A steel tape draws this slider along a track, pushing a row of cartridges 27 mm wide and 41 mm high. Measure from the end stop, the track's centreline and its floor.

- Track: aluminium, 27.8 mm wide. A T-slot in the floor is 8 mm wide to 3 mm deep, then 14 mm wide to 6.5 mm. The slider must stay captive.
- The tape pulls 7 N, 15 mm behind the centreline and 11 mm up, toward an idler 645 mm from the stop. A grooved pin, 2 × 8 mm, holds the eye at its end.
- Parked, the slider stands 1.5 mm off the stop and leaves 635 mm to the delivery pocket's edge, at 669 mm.
- A drop latch holds it: 13.5 to 23.1 mm from the stop, 19.5 to 34.5 mm in front, underside 10 mm up. Drawing the slider back must lift it.
- The hand's grip passes between a rib 6 mm high and a rail 16 mm up, both in front.
- It runs dry.
- 150 a year.

Acetal slides on aluminium without oil and mills easily, so body, foot and grip are one piece. It is 32.5 mm long, which the parking place and the pocket's edge leave for it. It is 27 mm wide and 32 mm high, to push the cartridges well above their middle.

The T-shaped foot has 0.25 mm of play all round. The tape pulls off centre, about 7 × 15 = 105 N·mm; over the foot's length that is only 3 N at each end, so it won't jam. The tape's pin hole is 2.5 mm from the trailing end, so the pin stops 6 mm short of the idler's axis at full travel.

The grip reaches forward between 7 and 15 mm up, clear of rib and rail. A 30° ramp on it starts 9 mm up, under the latch, and lifts it. The notch behind is 12.1 mm long for a 9.6 mm latch, so the latch drops freely when the slider touches the stop.

CAD program (OpenSCAD, mm):

```openscad
// Pusher, drawn parked. The end stop lies at x = -409, the track's centreline at y = 101.5 and its floor at z = 333; +y points to the rear.

$fn = 96;
eps = 0.1;

TRACK_Y = 101.5;
TRACK_Z = 333;
TRACK_WIDE = 27.8;
TEE_NECK = 8;  // the slot that keeps the pusher
TEE_WIDE = 14;
TEE_Z = [326.5, 330];
TAPE_Z = 344;
END_STOP_X = -409;
OVERTRAVEL = 1.5;  // the pusher is drawn so far past its latch before it meets the stop
PUSHER_X = END_STOP_X + OVERTRAVEL;
PUSHER_LONG = 32.5;
PUSHER_H = 32;
GRIP_Y = 70;
GRIP_Z = [340, 348];
LATCH_X = PUSHER_X + 12;
LATCH_T = 9.6;
LATCH_PIVOT = [57, 346];
LATCH_NOSE = 3;
RAMP = 30;
RAMP_Z = 342;

TRACK_FRONT = TRACK_Y - TRACK_WIDE / 2;
TRACK_REAR = TRACK_Y + TRACK_WIDE / 2;
FOOT_PLAY = 0.25;
front = TRACK_FRONT + 0.4;
rear = TRACK_REAR - 0.4;
NOTCH_Z = LATCH_PIVOT[1] - LATCH_NOSE - 0.5;
NOTCH_WIDE = LATCH_T + OVERTRAVEL + 1;
NOTCH_R = 3.2;

module body_profile() {
    neck = TEE_NECK / 2 - FOOT_PLAY;
    wide = TEE_WIDE / 2 - FOOT_PLAY;
    top = TEE_Z[1] - FOOT_PLAY;
    bottom = TEE_Z[0] + FOOT_PLAY;
    polygon([
        [front, TRACK_Z],
        [TRACK_Y - neck, TRACK_Z],
        [TRACK_Y - neck, top],
        [TRACK_Y - wide, top],
        [TRACK_Y - wide, bottom],
        [TRACK_Y + wide, bottom],
        [TRACK_Y + wide, top],
        [TRACK_Y + neck, top],
        [TRACK_Y + neck, TRACK_Z],
        [rear, TRACK_Z],
        [rear, TRACK_Z + PUSHER_H],
        [front, TRACK_Z + PUSHER_H]
    ]);
}

module body() {
    difference() {
        translate([PUSHER_X, 0, 0])
            rotate([90, 0, 90])
                linear_extrude(PUSHER_LONG)
                    body_profile();

        // for the pin that holds the tape's end
        translate([PUSHER_X + 2.5, rear + eps, TAPE_Z])
            rotate([90, 0, 0])
                cylinder(d = 2, h = 10 + eps);
    }
}

module notch() {
    size = [NOTCH_WIDE, 2 * (front - GRIP_Y - 1.5)];
    translate([LATCH_X + NOTCH_WIDE / 2, GRIP_Y, NOTCH_Z])
        linear_extrude(GRIP_Z[1] - NOTCH_Z + eps)
            offset(r = NOTCH_R)
                square([size[0] - 2 * NOTCH_R, size[1] - 2 * NOTCH_R], center = true);
}

module ramp() {
    top = GRIP_Z[1] + eps;
    translate([0, front + 2 * eps, 0])
        rotate([90, 0, 0])
            linear_extrude(front - GRIP_Y + 4 * eps)
                polygon([
                    [PUSHER_X - eps, RAMP_Z - eps * tan(RAMP)],
                    [PUSHER_X + (top - RAMP_Z) / tan(RAMP), top],
                    [PUSHER_X - eps, top]
                ]);
}

module grip() {
    difference() {
        translate([PUSHER_X, GRIP_Y, GRIP_Z[0]])
            cube([PUSHER_LONG, front - GRIP_Y + eps, GRIP_Z[1] - GRIP_Z[0]]);
        notch();  // the latch drops in here
        ramp();  // the ramp lifts the latch as the pusher is drawn back
    }
}

union() {
    body();
    grip();
}
```
